Needed: 2,400 a year of a sloping brace that supports the end of a simulator base's upper rail and stiffens the base fore and aft. It runs from the underside of the upper rail to the top of a parallel lower rail 108.5 mm below; both are 20 mm wide. Its axis meets the upper rail 14 mm short of that rail's end. Take the vertical line through this point as datum: a sloping cover leaves room out to 36 mm beyond it at the top and 129 mm at the bottom. A 13 mm hole for a levelling foot goes through the lower rail, its middle 107 mm beyond the datum at the front of the base and 109 mm at the rear. Someone may stand on the rail's end with 1.5 kN. The unit is used indoors.

The cover's slope decides the angle. At 50 degrees the strut runs almost parallel to it and stays inside: its outer edge lies 13 mm beyond the datum at the top and 104 mm at the bottom.

I use 20 x 20 x 2 mm tube in S235, as wide as both rails. Both ends are sawn 40 degrees off square and parallel to each other, so the strut sits flat on both rails and can be turned end for end. Its axis is 141.6 mm long. The top footprint is 26 mm, which fits the 28 mm available about the meeting point.

A foot on the rail's end gives 1,500 / sin 50 = 1,960 N along the strut, or 14 MPa on 137 mm². The ends are welded and the frame is then powder coated. At the bottom the strut's outer edge laps over the foot's hole by up to 3.6 mm, so that edge stays unwelded, to keep the bead out of the hole. The inner edge and the two sides leave 20 + 2 x 26 = 72 mm of weld; with a 1.4 mm throat, 1,960 N puts 19 MPa on it.

The model, in CadQuery:

```python
"""Base strut, drawn lying along X from the middle of its lower end, with Z towards the cover."""

import math
import cadquery as cq

SQUARE = (20, 20, 2, 3)
TUBE = SQUARE[0]
SKIN = 1.5
COVER_TOP = 175
LOWER_Z = 35
UPPER_Z = COVER_TOP - SKIN - TUBE / 2
STRUT_SLOPE = 50

BASE_POST_LENGTH = UPPER_Z - LOWER_Z - TUBE
BASE_STRUT_LENGTH = BASE_POST_LENGTH / math.sin(math.radians(STRUT_SLOPE))

width, height, wall, radius = SQUARE
outer = cq.Sketch().rect(width, height).vertices().fillet(radius)
inner = cq.Sketch().rect(width - 2 * wall, height - 2 * wall).vertices().fillet(radius - wall)

stock = cq.Workplane("YZ", origin=(-height, 0, 0))
tube = (
    stock.placeSketch(outer).extrude(BASE_STRUT_LENGTH + 2 * height)
    .cut(stock.placeSketch(inner).extrude(BASE_STRUT_LENGTH + 2 * height))
)

# Side view between the two parallel mitres, taller than the tube
lean = TUBE * math.tan(math.radians(STRUT_SLOPE - 90))
mitred = (
    cq.Workplane("XZ")
    .polyline([
        (-lean, -TUBE),
        (BASE_STRUT_LENGTH - lean, -TUBE),
        (BASE_STRUT_LENGTH + lean, TUBE),
        (lean, TUBE),
    ])
    .close()
    .extrude(TUBE, both=True)
)

result = tube.intersect(mitred)
```
